This pinion drives the output wheel of a steering servo and carries the highest tooth load in it: 164 N at stall, with reversals all day.

Draw it upside down, with its upper end on z = 0; the heights here count from its lower end. The output wheel has 33 teeth, module 0.5, 20°, shift -0.4, teeth thinned by 0.04 for backlash, face from 0 to 3.5, centres 11.0. A hardened wheel, 2.2 thick with a 6.0 bore, is to be pressed on between 4.1 and 6.3 and brings in 0.48 N m. The pair turns on a fixed, hardened pin of 1.99. A bush face lies at 6.4, another gear just below 0. With the wheel's own tooth load the pin takes 235 N.

The press fit may close the bore by up to 0.013, and the pinion must still run freely. Grease is available. 20,000 a year.

With centres of 11.0 at module 0.5 the pinion has 44 - 33 = 11 teeth, and a shift of +0.4 matches the wheel and avoids undercut.

The load needs hard flanks over a tough core, so I use 16MnCr5, hobbed and then case hardened. Between the tooth roots and the bore a rim of 1.3 remains, a little more than the teeth's height of 1.1.

Teeth run the full 6.3. Over the upper 2.2 they are ground down from 6.9 to 6.03, which makes a stub with 0.03 of press and a shoulder for the wheel to sit on. This avoids a separate hub, and the hob passes straight through.

The bore is 2.02: nominally 0.03 of play on the pin, of which 0.017 remains after the tightest press. On the full length the pin pressure is 235 / (1.99 x 6.3) = 19 MPa, which greased hard steel bears.

CAD program (build123d, mm):

```python
"""Third pinion, drawn upside down: z = 0 is its upper end, where the stub is."""

import math
from typing import NamedTuple
from build123d import *

class Gear(NamedTuple):
    module: float
    teeth: int
    shift: float
    backlash: float = 0.0
    angle: float = 20.0

    @property
    def pitch_r(self):
        return self.module * self.teeth / 2

    @property
    def tip_r(self):
        return self.pitch_r + self.module * (1 + self.shift)

    @property
    def root_r(self):
        return self.tip_r - 2.25 * self.module


def mesh(module, pinion, wheel, backlash):
    return Gear(module, pinion, SHIFT), Gear(module, wheel, -SHIFT, backlash)


SHIFT = 0.4
PINION_3, OUTPUT_WHEEL = mesh(0.5, 11, 33, 0.04)
FACE_1, FACE_2, FACE_3, FACE_4 = 1.0, 1.3, 2.2, 3.5
GEAR_1_Z = 22.3
PASSING = 0.6
GEAR_2_Z = GEAR_1_Z + FACE_1 + PASSING
GEAR_3_Z = OUTPUT_Z = GEAR_2_Z + FACE_2 + PASSING
BELL_TOP_Z = OUTPUT_Z + FACE_4
GEAR_TOP_Z = BELL_TOP_Z + PASSING + FACE_3
STUB_3 = 6.0
PRESS = 0.03
PINION_3_L = GEAR_TOP_Z - GEAR_3_Z
RUNNING_BORE = 2.02
BREAK = 0.1


def level(z):
    return Plane.XY.offset(z)


def section(*points):
    """A closed outline of (x, z) points, to revolve."""
    with BuildSketch(Plane.XZ, mode=Mode.PRIVATE) as outline:
        Polygon(*points, align=None)
    return outline.sketch


def polar(r, angle):
    return r * math.cos(angle), r * math.sin(angle)


def teeth(gear, z=0.0):
    """The outline of an involute gear, with a tooth on +x."""
    pressure = math.radians(gear.angle)
    base_r = gear.pitch_r * math.cos(pressure)
    thickness = gear.module * (math.pi / 2 + 2 * gear.shift * math.tan(pressure)) - gear.backlash
    start_r = max(base_r, gear.root_r)

    def half_angle(r):
        roll = math.acos(min(base_r / r, 1))
        return thickness / (2 * gear.pitch_r) + math.tan(pressure) - pressure - math.tan(roll) + roll

    radii = [start_r + (gear.tip_r - start_r) * (k / 5) ** 1.5 for k in range(6)]
    pitch, foot, edges = 2 * math.pi / gear.teeth, half_angle(start_r), []
    for k in range(gear.teeth):
        flanks = [[polar(r, k * pitch + side * half_angle(r)) for r in radii] for side in (-1, 1)]
        edges += [Edge.make_spline([Vector(*p) for p in flank]) for flank in flanks]
        edges.append(Edge.make_three_point_arc(flanks[0][-1], polar(gear.tip_r, k * pitch), flanks[1][-1]))
        edges.append(Edge.make_three_point_arc(*(polar(gear.root_r, k * pitch + a) for a in (foot, pitch / 2, pitch - foot))))
        if start_r > gear.root_r:
            edges += [Edge.make_line(flank[0], polar(gear.root_r, k * pitch + side * foot)) for side, flank in zip((-1, 1), flanks)]
    return level(z) * Face(Wire(edges))


def bore_profile(d, length):
    """A through bore with both mouths broken."""
    return section((0, 0), (d / 2 + BREAK, 0), (d / 2, BREAK), (d / 2, length - BREAK), (d / 2 + BREAK, length), (0, length))


gear = PINION_3
length = PINION_3_L
bore = RUNNING_BORE
stub = STUB_3
stub_l = FACE_3

with BuildPart() as part:
    extrude(teeth(gear), length)
    if stub:
        r = (stub + PRESS) / 2
        revolve(section((r - BREAK, 0), (gear.tip_r + 1, 0), (gear.tip_r + 1, stub_l), (r, stub_l), (r, 2 * BREAK)), Axis.Z, mode=Mode.SUBTRACT)
    revolve(bore_profile(bore, length), Axis.Z, mode=Mode.SUBTRACT)

result = part.part
```
